Lid for the dust bin of a cleaning robot, opened by hand over a waste bin.

- Datum: centre of the bin's rim, heights from the rim, mm.
- Bin: 116 x 56 outside, corner radius 5, walls 1.5, the -x front corner cut by 14.
- Lug on the +x end: 1.5 out, 6 wide, underside at -11.9. Lug on the -x end: 1.5 out, 12 wide, underside at -2.4.
- The robot's own lid presses down at height +1.8.
- Beyond the +x end there is room 8 wide and 18 long, down to -22.4. Beyond the -x end the room is 4 wide.
- A filter frame stands inside at the rear, with its top at -3.5 and its pull tab reaching forward to y = 11.4. It must not ride up.
- The cover is also what the user lifts the bin by: about 110 g when full.
- The user should see the dirt.
- 200,000 a year.

A one-hand opening calls for a pivot at one end and a latch at the other. Both are moulded into one clear ABS plate, 1.8 mm thick to meet the robot's lid.

The latch hangs from the +x edge, 13 mm wide and 1.4 mm thick, with a window that slips over the lug and bites by 0.6 mm. Bending it off strains its 12 mm legs by about 1.5 x 1.4 x 0.6 / 12² = 0.9 %, which ABS should bear many times at a rounded root. A tab flares out below it for the fingertip. The legs meet the plate's underside in a radius of 0.4 mm; the bin's wall leaves 0.5 mm for it. A sharp corner would about double the strain there, to 1.8 %, too much for repeated opening. With the radius the peak is about 1.4 x 0.9 = 1.3 %.

At the -x end a second window hooks on the wide lug. The plug skirt under the plate is 2 mm short there, so the opened cover slides off the lug. The skirt is 3 mm deep. It centres the cover and stops the filter frame from rising more than about 0.5 mm.

Two hollows 7 mm deep leave a bridge between them that finger and thumb can pinch to lift the bin. Steel from above shapes the windows, without slides.

The part in FreeCAD (millimetres):

```python
"""Box cover; z = 0 is the floor under the robot, 55.4 below the bin's rim. A finger bends the latch off its lug and swings the cover up about the toe."""

import math
import FreeCAD as App
import Part
from FreeCAD import Vector

WALL = 1.8  # the cover's plate
THIN = 1.5  # the bin's walls, and those of the hollows
DRAFT = 1
RIB_DRAFT = 0.6
DECK_Z = 57.2
DECK_UNDER = DECK_Z - WALL
BOX_SIZE = (116, 56, 5, 14)
BOX_TOP = DECK_UNDER
LUG_OUT, LUG_W, CATCH_Z, CATCH = 1.5, 6, 43.5, 0.6  # the cover's latch
LATCH_W, LATCH_T, LATCH_TAB = 13, 1.4, (4, 5.5)  # its finger tab flares out and down
LATCH_ROOT_R = 0.4  # where its legs meet the plate's underside, in tension at each opening
TOE_W, TOE_Z, TOE_SLIDE = 12, 53, 2  # the cover pivots on a lug at its other end, and slides off it
LATCH_ROOM_Z = 33
GRIP_X, GRIP_SIZE, GRIP_DEPTH = 16, (20, 16, 4), 7


def lean(height, draft=DRAFT):
    return height * math.tan(math.radians(draft))


def rounded(size, at=(0, 0), grow=0):
    """A rectangle (width, depth, corner radius), grown all round: the centres of its corners, and their radius."""
    w, d = size[0] / 2 - size[2], size[1] / 2 - size[2]
    corners = [(-w, -d), (w, -d), (w, d), (-w, d)]
    return [Vector(at[0] + x, at[1] + y, 0) for x, y in corners], size[2] + grow


def keyed(size, at=(0, 0), grow=0):
    """A rounded rectangle with one front corner cut, so that the dust box goes into its well one way only."""
    w, d = size[0] / 2 - size[2], size[1] / 2 - size[2]
    corner = size[3] - size[2] * (2 - math.sqrt(2))
    corners = [(-w, corner - d), (corner - w, -d), (w, -d), (w, d), (-w, d)]
    return [Vector(at[0] + x, at[1] + y, 0) for x, y in corners], size[2] + grow


def outline_wire(centres, radius, z):
    """Arcs about the centres, counterclockwise, and the lines between them."""
    up = Vector(0, 0, 1)
    arcs = []
    for i, centre in enumerate(centres):
        c = centre + up * z
        n1 = (centre - centres[i - 1]).cross(up).normalize()
        n2 = (centres[(i + 1) % len(centres)] - centre).cross(up).normalize()
        middle = (n1 + n2).normalize()
        arcs.append(Part.Arc(c + n1 * radius, c + middle * radius, c + n2 * radius))
    edges = []
    for i, arc in enumerate(arcs):
        following = arcs[(i + 1) % len(arcs)]
        edges.append(arc.toShape())
        edges.append(Part.LineSegment(arc.EndPoint, following.StartPoint).toShape())
    return Part.Wire(edges)


def drafted(outline, z0, z1, draft=RIB_DRAFT):
    """Extrudes an outline from z0 to z1; it narrows on the way by the draft."""
    centres, radius = outline
    start = outline_wire(centres, radius, z0)
    end = outline_wire(centres, radius - lean(abs(z1 - z0), draft), z1)
    return Part.makeLoft([start, end], True, True)


def lug_windows():
    """Between the legs of the cover's latch and of its toe."""
    x = BOX_SIZE[0] / 2 + 2.1
    return [
        drafted(rounded((4, LUG_W + 1, 0.3), (x, 0)), DECK_Z, CATCH_Z - 0.1),
        drafted(rounded((4, TOE_W + 1, 0.3), (-x, 0)), DECK_Z, TOE_Z - 0.1),
    ]


def latch_section():
    """Down the latch's inner face to the tip of its tab, and up its outer face."""
    x, z = BOX_SIZE[0] / 2 + LUG_OUT - lean(BOX_TOP - CATCH_Z, RIB_DRAFT) - CATCH, CATCH_Z - 2
    root, (out, down) = x - lean(BOX_TOP - z), LATCH_TAB
    return [(root, BOX_TOP), (x, z), (x + out, z - down), (x + out + 0.8 * LATCH_T, z - down + 0.6 * LATCH_T), (x + LATCH_T, z + 0.4), (root + LATCH_T, DECK_Z)]


def latch_width(z):
    """The latch's drafted sides, down to z."""
    return drafted(rounded((20, LATCH_W, 0.3), (BOX_SIZE[0] / 2, 0)), DECK_Z, z)


end, grips = BOX_SIZE[0] / 2, [(GRIP_X, 0), (-GRIP_X, 0)]
skirt, skirt_at = (BOX_SIZE[0] - TOE_SLIDE, *BOX_SIZE[1:]), (TOE_SLIDE / 2, 0)

section = latch_section() + [(end - 1, DECK_Z), (end - 1, BOX_TOP)]
points = [Vector(x, -LATCH_W, z) for x, z in section]
latch = Part.Face(Part.makePolygon(points + points[:1])).extrude(Vector(0, 2 * LATCH_W, 0))
root = Vector(section[0][0], 0, section[0][1])
latch = latch.makeFillet(LATCH_ROOT_R, [e for e in latch.Edges if e.CenterOfMass.distanceToPoint(root) < 0.01])
latch = latch.common(latch_width(LATCH_ROOM_Z))

cover = drafted(keyed(BOX_SIZE, grow=0.1), BOX_TOP, DECK_Z)
cover = cover.fuse(drafted(keyed(skirt, skirt_at, -THIN - 0.1), BOX_TOP, BOX_TOP - 3, 3))  # plugs the box and holds the filter down
cover = cover.cut(drafted(keyed(skirt, skirt_at, -THIN - 1.4), BOX_TOP - 3, BOX_TOP))
cover = cover.fuse(latch).removeSplitter()
cover = cover.fuse(drafted(rounded((5, TOE_W + 7, 0.5), (-end, 0)), BOX_TOP, DECK_Z)).removeSplitter()
cover = cover.fuse(drafted(rounded((2, TOE_W + 7, 0.5), (-end - LUG_OUT, 0)), BOX_TOP, TOE_Z - 1.9)).removeSplitter()
for window in lug_windows():
    cover = cover.cut(window)
# hollows for finger and thumb
for grip in grips:
    cover = cover.fuse(drafted(rounded(GRIP_SIZE, grip, THIN), BOX_TOP, DECK_Z - GRIP_DEPTH - THIN, 2))
    cover = cover.cut(drafted(rounded(GRIP_SIZE, grip), DECK_Z, DECK_Z - GRIP_DEPTH, 2))

result = cover.removeSplitter()
Part.show(result)
```
